At the centre of a greased gearbox, one hub must take up to 2 N m from a worm wheel and pass it to two shafts in line: directly to the left one, and through a one-way bearing to the right one. From the worm wheel's middle, its slip ring (12 mm bore, 8 mm wide) covers ±4 mm; the left shaft, 8.005 mm, ends at +4 mm and carries a fixed cross pin of 3 × 16 mm at −6 mm; the bearing, 22 mm outside and 9 mm wide, lies from +6 to +15 mm. The left shaft slides in last with its pin already fitted, the right one (8.015 mm) passes through the hub before that, and the case leaves 16 mm to each side. The yearly need is 10,000.

Everything here is round and must run true, so the hub is turned from bar, with the cup and the bore cut in one chucking. Free-cutting steel is enough in grease at this load.

The body is 12 mm across for the slip ring and 26 mm long. The bore of 8.03 mm slides on the left shaft and lets the right one through. At the right end it widens into a 27 mm cup, bored 21.98 mm so that it grips the bearing's outer ring, with a wall of 2.5 mm.

The pin arrives with the shaft, so it needs an open slot across the left end: 3.05 mm wide, 7 mm deep, with a 0.8 mm lead-in. At a mean radius of 5 mm each flank takes 2 / 0.010 = 200 N. The slot's root stays 0.5 mm clear of the pin, so the pin does not push the hub along. The worm wheel is trapped between the cup and the pin's ends, which stand 2 mm out of the hub.

The model, in CadQuery:

```python
"""Clutch hub. The worm wheel sits on it on a tolerance ring, between the cup and the ends of the cross pin."""

import cadquery as cq

WORM_WHEEL_W = 8
CLUTCH_W, CLUTCH_X, CLUTCH_HUB_D, CLUTCH_HUB_X, CUP_D, CUP_RELIEF = 9, 6, 12, -11, 27, (17, 0.5)  # the hub's cup takes a CSK8 one-way bearing, 8 x 22 x 9
SHAFT_D = 8
CROSS_PIN_D = 3
SLOT_W, SLOT_L, SLOT_LEAD = CROSS_PIN_D + 0.05, 7, 0.8  # in the clutch hub's end, for the cross pin
SEAT_D = 22
CLUTCH_BORES = (SHAFT_D + 0.03, SEAT_D - 0.02)  # slides on the left shaft and lets the right one pass; grips the one-way bearing

half, end, r, (bore, seat) = WORM_WHEEL_W / 2, CLUTCH_X + CLUTCH_W, CLUTCH_HUB_D / 2, [d / 2 for d in CLUTCH_BORES]
relief, floor = CUP_RELIEF[0] / 2, CLUTCH_X - CUP_RELIEF[1]
hub = (
    cq.Workplane("XZ")
    .polyline([(bore + 0.3, CLUTCH_HUB_X), (r - 0.5, CLUTCH_HUB_X), (r, CLUTCH_HUB_X + 0.5), (r, half), (CUP_D / 2, half), (CUP_D / 2, end), (seat + 0.5, end), (seat, end - 0.5),
               (seat, CLUTCH_X), (relief, CLUTCH_X), (relief, floor), (bore, floor), (bore, CLUTCH_HUB_X + 0.3)])
    .close()
    .revolve(360, (0, 0, 0), (0, 1, 0))
)
# The open slot takes the cross pin as the shaft slides in
slot = (
    cq.Workplane("XZ", origin=(0, 0, CLUTCH_HUB_X))
    .polyline([(SLOT_W / 2 + SLOT_LEAD, 0), (SLOT_W / 2, SLOT_LEAD), (SLOT_W / 2, SLOT_L),
               (-SLOT_W / 2, SLOT_L), (-SLOT_W / 2, SLOT_LEAD), (-SLOT_W / 2 - SLOT_LEAD, 0)])
    .close()
    .extrude(CLUTCH_HUB_D, both=True)
)

result = hub.cut(slot)
```
